Upper half of a swivelling wheel turret under a floor robot. Sizes in mm from the swivel axis and the floor.

- Above: a fixed ABS sleeve, 8.2 outside, bore 5.1 with its mouth widened to 5.9, from its end face at z 24 up to z 34.8; round it, a flat housing floor at z 29.6. A gear hub turns just over the sleeve, at z 35.1.
- On the axis: a turning 2 mm shaft, with a pinion up to z 21.
- Inside: an axle frame, 17.2 (x) by 20.8, top at z 20, rocking 3 degrees each way on 3.9 trunnions along x at z 18. Wheels 26 across, 7 wide, at y ±15, z 13.
- Below: a 55 mm cap at z 13, two 2.6 x 8 screws at x ±18.
- Around: a 57 mm hole, rim at z 12.2.

It carries 2.1 N and must swivel under 1 mN m; a hand adds 150 N. It must not drop out when lifted. 200,000 a year.

Free swivelling decides this piece, so it is acetal, moulded, and greased where it turns.

A 5 mm journal, 11 mm long, centres it in the sleeve. The weight rests on a shoulder only 7.4 mm across, because friction grows with radius: 2.1 N x 0.1 x 3.3 mm = 0.7 mN m. Under a 150 N hand the contact ring, about 16 mm², sees some 10 MPa. If it gives, the roof meets the housing floor 0.6 mm above and takes over.

A well round the journal lets the sleeve reach down with 0.8 mm of clearance. The shaft runs in a 2.1 mm bore through the journal.

A flange of 30 mm radius overhangs the hole's rim by 1.4 mm, a second catch behind the pinion. Inside, two ribs part the wheels from the gears. Two more carry the trunnions in half bearings that are open below, so the axle frame drops in before the cap closes it.

The part in build123d (millimetres):

```python
"""Turret body."""

from functools import cache
from math import radians, sin, tan
from build123d import *

WALL = 1.6
DRAFT = 1
BOSS_D = 5.5
PILOT_D = 2.1
PIN_DRAFT = 0.6
NEST = 1  # a boss stands this deep in the piece that is screwed to it
RUN_BORE = 2.1
TURRET_PINION_L = 5
TURRET_R = 27.5
FLANGE_R = 30
AXLE_Z = 13
TURRET_TOP_Z = 29
JOURNAL_D, JOURNAL_Z, THRUST_D, THRUST_Z = 5, 35, 7.4, 24  # greased: the turret swivels under 1 mN m, so the body is free to trail
SLEEVE_D, SLEEVE_GAP = 8.2, 0.8  # the gearbox's sleeve reaches down into a well round the journal
ROCK, ROCK_Z, TRUNNION_D = 3, 18, 4  # the axle rocks about the level where its gear meets the pinion, which keeps the depth of their mesh
ROCKER_L = 17.2
ROCKER_W = 20.8
ROCKER_PLAY = 0.2
TURRET_SCREWS = [(-18, 0), (18, 0)]
TURRET_PINION_Z = 16
UP = Align.CENTER, Align.CENTER, Align.MIN


def post(places, root, tip, d, draft=DRAFT, mode=Mode.ADD):
    """Round bosses, or the holes of core pins; d is the diameter at the tip."""
    height = abs(tip - root)
    with Locations(*[Location((x, y, root), (0 if tip > root else 180, 0, 0)) for x, y in places]):
        if draft:
            Cone(d / 2 + height * tan(radians(draft)), d / 2, height, align=UP, mode=mode)
        else:
            Cylinder(d / 2, height, align=UP, mode=mode)


def bore(places, root, tip, d, lead=0.3):
    """Parallel holes with a lead-in at their mouth."""
    post(places, root, tip, d, 0, Mode.SUBTRACT)
    if lead:
        post(places, root, root + (lead if tip > root else -lead), d, 45, Mode.SUBTRACT)


def pilot(places, root, tip):
    """Cored holes for the tapping screws, of pilot size half way along the thread."""
    slope = 2 * tan(radians(PIN_DRAFT))
    post(places, root, tip, PILOT_D - slope * (abs(tip - root) - 3), PIN_DRAFT, Mode.SUBTRACT)
    post(places, root, root + (0.4 if tip > root else -0.4), PILOT_D - 0.1, 45, Mode.SUBTRACT)


def prism(outline, root, tip, draft=DRAFT, mode=Mode.ADD):
    """Walls, ribs and pockets; the outline is that of the root."""
    neutral = Plane((0, 0, root), z_dir=(0, 0, tip - root))
    solids = [Solid.extrude(Pos(0, 0, root) * face, (0, 0, tip - root)) for face in outline.faces()]
    if draft:
        solids = [s.draft([f for f in s.faces() if abs(f.normal_at().Z) < 0.5], neutral, draft) for s in solids]
    add(solids, mode=mode)


def patch(length, width, *places, r=0):
    """Rectangles with corner radius r about the places."""
    with BuildSketch() as outline:
        with Locations(*places or [(0, 0)]):
            RectangleRounded(length, width, r) if r else Rectangle(length, width)
    return outline.sketch


def turned(profile, mode=Mode.ADD):
    """A solid of revolution about z, from its corners (r, z)."""
    with BuildSketch(Plane.XZ) as section:
        Polygon(*profile, align=None)
    revolve(section.sketch, Axis.Z, mode=mode)


ROCKER_TOP_Z, BOX_RIB = ROCK_Z + TRUNNION_D / 2, 1.6
BOX_X = ROCKER_L / 2 + ROCKER_PLAY + BOX_RIB / 2  # the cross ribs that carry the rocker's trunnions


def bearing_notch(z, d, mouth_z):
    """Across a bearing that is open below: a half bore at z, with flanks that flare to its mouth."""
    flare = (z - mouth_z) * tan(radians(2))
    with BuildSketch() as notch:
        with BuildLine():
            ThreePointArc((-d / 2, z), (0, z + d / 2), (d / 2, z))
            Polyline((d / 2, z), (d / 2 + flare, mouth_z + 0.4), (d / 2 + flare + 0.4, mouth_z), (-d / 2 - flare - 0.4, mouth_z), (-d / 2 - flare, mouth_z + 0.4), (-d / 2, z))
        make_face()
    return notch.sketch


def turret_ribs(root, clear_z):
    """Two ribs part the wheel wells from the gears, and two more close a box round the rocker. Over it they end at clear_z."""
    spread = 2 * abs(AXLE_Z - root) * tan(radians(PIN_DRAFT))
    with BuildSketch() as ribs:
        with GridLocations(0, ROCKER_W - 1.2, 1, 2):
            Rectangle(2 * TURRET_R, 1.2 + spread)
        with GridLocations(2 * BOX_X, 0, 2, 1):
            Rectangle(BOX_RIB + spread, ROCKER_W - 1.2)
        Circle(TURRET_R - WALL / 2, mode=Mode.INTERSECT)
    with BuildPart() as box:
        prism(ribs.sketch, root, AXLE_Z, PIN_DRAFT)
        prism(patch(2 * BOX_X - BOX_RIB, 2 * ROCKER_W), AXLE_Z, clear_z, PIN_DRAFT, Mode.SUBTRACT)
    add(box.part)


TURRET_ROOF_Z, TURRET_HUB_Z = TURRET_TOP_Z - WALL, TURRET_PINION_Z + TURRET_PINION_L + 0.3
WELL_R, WELL_Z = SLEEVE_D / 2 + SLEEVE_GAP, THRUST_Z - 0.5
ROCK_GAP = ROCKER_W / 2 * sin(radians(ROCK))


@cache
def make_turret_body():
    with BuildPart() as body:
        turned([(TURRET_R - WALL, AXLE_Z), (FLANGE_R, AXLE_Z), (FLANGE_R, AXLE_Z + WALL), (TURRET_R, AXLE_Z + WALL),
                (TURRET_R - 0.25, TURRET_TOP_Z - 1), (TURRET_R - 1.25, TURRET_TOP_Z), (WELL_R + 0.1, TURRET_TOP_Z), (WELL_R, WELL_Z),
                (THRUST_D / 2 + 0.1, WELL_Z), (THRUST_D / 2, THRUST_Z), (JOURNAL_D / 2 + 0.1, THRUST_Z),
                (JOURNAL_D / 2, JOURNAL_Z - 0.4), (JOURNAL_D / 2 - 0.4, JOURNAL_Z), (0, JOURNAL_Z), (0, TURRET_HUB_Z), (2.4, TURRET_HUB_Z), (2.5, WELL_Z - 1.5),
                (WELL_R + 1, WELL_Z - 1.5), (WELL_R + 1.5, WELL_Z - 1), (WELL_R + 1.6, TURRET_ROOF_Z),
                (TURRET_R - WALL - 0.75, TURRET_ROOF_Z), (TURRET_R - WALL - 0.25, TURRET_ROOF_Z - 0.5)])
        turret_ribs(TURRET_ROOF_Z, ROCKER_TOP_Z + ROCK_GAP)  # the ribs are the rocker's stops
        extrude(Plane.YZ * bearing_notch(ROCK_Z, TRUNNION_D, AXLE_Z), BOX_X + BOX_RIB, both=True, mode=Mode.SUBTRACT)
        post(TURRET_SCREWS, TURRET_ROOF_Z, AXLE_Z - NEST, BOSS_D)
        pilot(TURRET_SCREWS, AXLE_Z - NEST, TURRET_ROOF_Z)
        bore([(0, 0)], TURRET_HUB_Z, JOURNAL_Z, RUN_BORE)
    return body.part


result = make_turret_body()
```
